- Job: fixed, overhung axle for a roller that guides a robot's track belt.
- Datum: outer face of the side plate; outward is positive.
- Side plate: 6.35 mm thick, 8.2 mm hole; an M8 washer and lock nut go on inside.
- Roller: from 10 to 60, with a 6000 bearing at each end (bore 10, width 8, inner ring 15 mm outside).
- A DIN 6799 clip, size 8, keeps the roller on.
- Worst load: when the robot balances on the edge of a step, one roller a side carries half of 41 kg, 200 N at 35.
- Water and grit; the nut must be tightened without access to a vice.
- 1,200 a year.

To hold the axle while its nut is tightened, something must take a spanner. I start from 17.5 mm hexagon bar and leave 8 mm of it standing: it is the spanner grip and also the collar against the plate. Both ends are turned.

A 13 mm shoulder, 2 mm long, follows. It touches only the bearing's inner ring and puts the roller at 10 mm. The journal is 9.98 mm, so the bearings slide on, and the clip's groove lies 0.1 mm beyond the roller.

While the nut is tight, the collar takes the bending at the plate. The weakest section is then the journal's root, 25 mm from the load: 200 x 25 = 5.0 N m, and 5,000/98 = 51 MPa. That is about a quarter of the yield of 303 stainless, which also stands the water without a coating.

The part in build123d (millimetres):

```python
"""Roller axle, outward along z from its threaded end; the side plate's outer face is at z = 20."""

from build123d import *

EDGE = 0.5  # lead-in chamfer
SIDE_Y = 235
TRACK_Y = 270
TRACK_W = 50
B6000 = (10, 15.1, 26, 8)
SLIP = 0.02
ROLLER_AXLE_Y = 215
ROLLER_HEX = 17.462
ROLLER_AXLE = [(8, SIDE_Y - ROLLER_AXLE_Y), (ROLLER_HEX * 1.2, 8), (13, 2), (B6000[0] - SLIP, TRACK_W + 3.5)]
CLIP_GROOVE = (8, 1.1, TRACK_Y + TRACK_W / 2 + 0.1 - ROLLER_AXLE_Y)  # DIN 6799 size 8: diameter, width, place
ADD, CUT = Mode.ADD, Mode.SUBTRACT


def length(steps):
    return sum(l for _, l in steps)


def contour(steps, bore=False, edge=EDGE):
    """Radius and height along a stepped outside or bore, with a lead-in on every open corner."""
    sign, points, z = 1 if bore else -1, [], 0
    for k, (d, l) in enumerate(steps):
        r = d / 2
        is_open = lambda i: not 0 <= i < len(steps) or sign * (steps[i][0] - d) > 0
        points += [(r + sign * edge, z), (r, z + edge)] if is_open(k - 1) else [(r, z)]
        points += [(r, z + l - edge), (r + sign * edge, z + l)] if is_open(k + 1) else [(r, z + l)]
        z += l
    return points


def half_section(points):
    with BuildSketch(Plane.XZ) as sketch:
        Polygon(*points, align=None)
    return sketch.sketch


def turned(outside, bore=None, edge=EDGE):
    inside = contour(bore, True, edge)[::-1] if bore else [(0, length(outside)), (0, 0)]
    return half_section(contour(outside, edge=edge) + inside)


def hexagon(across, z0, z1, mode=ADD):
    with BuildSketch(Plane.XY.offset(z0)) as sketch:
        RegularPolygon(across / 2, 6, major_radius=False)
    extrude(sketch.sketch, z1 - z0, mode=mode)


d, wide, z = CLIP_GROOVE
with BuildPart() as axle:
    revolve(turned(ROLLER_AXLE), Axis.Z)
    hexagon(ROLLER_HEX, 0, length(ROLLER_AXLE), Mode.INTERSECT)
    revolve(half_section([(d / 2, z), (d, z), (d, z + wide), (d / 2, z + wide)]), Axis.Z, mode=CUT)

result = axle.part
```
